This piece clamps the inner rim of a rubber seal to the carrier of a glass prism, just above a wet polishing pad. Take the middle of the prism's contact face as datum, with the pad at z 0: the carrier's clamping face is 37.2 x 20 mm with corners of 3 mm radius, centred on x 6.5 at z 2.3, with M2 threads at (-8,±8.1) and (13.5,±8.1); the rim lies round it, reaching 1.2 mm out and 1.2 high in a 0.9 mm step, and the seal starts to roll 1.4 mm outside it. The prism, 35 x 10 mm about the same centre with its upright corners chamfered by 0.8 mm, passes through, and nothing else may come nearer the pad than 0.5 mm. It sits in slurry and must come off for service; the yearly need is 20.

Between the clamping face at z 2.3 and the limit of 0.5 there is 1.8 mm for plate and screw heads together. Stainless 304 sheet of 1.52 mm fits, with its underside 0.78 mm above the pad, and it doesn't rust in slurry. A flat plate with a hole is quickest cut by laser.

The outline is 39.6 x 22.4 mm. That reaches 1.2 mm past the clamping face, so it covers the whole rim and stops 0.2 mm short of the roll. The window is 35.4 x 10.4 mm, 0.2 mm clear of the glass all round, so the plate never loads the prism's edges. This leaves 2.1 mm of metal at the ends and 6 mm along the sides, where the screws are.

The four holes are countersunk to 4.6 mm from below, in a jig, so the M2 heads stay inside the plate. The plate closes hard on the face, and the step alone sets the rubber's squeeze.

The part in CadQuery (millimetres):

```python
"""Prism shoe. Its origin is in its underside, 0.78 mm straight above the middle of the prism's contact face; z points up, away from the pad."""

import cadquery as cq

CLEARANCE = {2: 2.4, 3: 3.4, 4: 4.5, 8: 9}
PRISM_ENDS = (-11, 24)
PRISM_L, PRISM_X = PRISM_ENDS[1] - PRISM_ENDS[0], sum(PRISM_ENDS) / 2
PRISM_W = 10
BOND = 0.1
NEST = (PRISM_L + 2 * BOND, PRISM_W + 2 * BOND, 1.25)  # length, width, corner
ISLAND = (NEST[0] + 2, 20, 3)
RIM_W = 1.2
SHOE_T, SHOE_GAP = 1.52, 0.2
SHOE_SCREWS = [(x, side * 8.1) for x in (-8, 13.5) for side in (-1, 1)]
SHOE_SINK_D = 4.6


def grown(plan, by):
    """Length, width and corner of a rounded rectangle that lies so far outside another."""
    return plan[0] + 2 * by, plan[1] + 2 * by, plan[2] + by


def rounded_plate(plan, thickness):
    """A plate on z = 0, centred on the prism, from its length, width and corner."""
    length, width, corner = plan
    return (
        cq.Workplane("XY", origin=(PRISM_X, 0, 0))
        .box(length, width, thickness, centered=(True, True, False))
        .edges("|Z")
        .fillet(corner)
    )


LEDGE = grown(ISLAND, RIM_W)
SHOE_WINDOW = (PRISM_L + 2 * SHOE_GAP, PRISM_W + 2 * SHOE_GAP, 1)

shoe = (
    rounded_plate(LEDGE, SHOE_T)
    .cut(rounded_plate(SHOE_WINDOW, SHOE_T))
    .faces("<Z")
    .workplane(origin=(0, 0, 0))
    .pushPoints(SHOE_SCREWS)
    .cskHole(CLEARANCE[2], SHOE_SINK_D, 90)
)

result = shoe
```
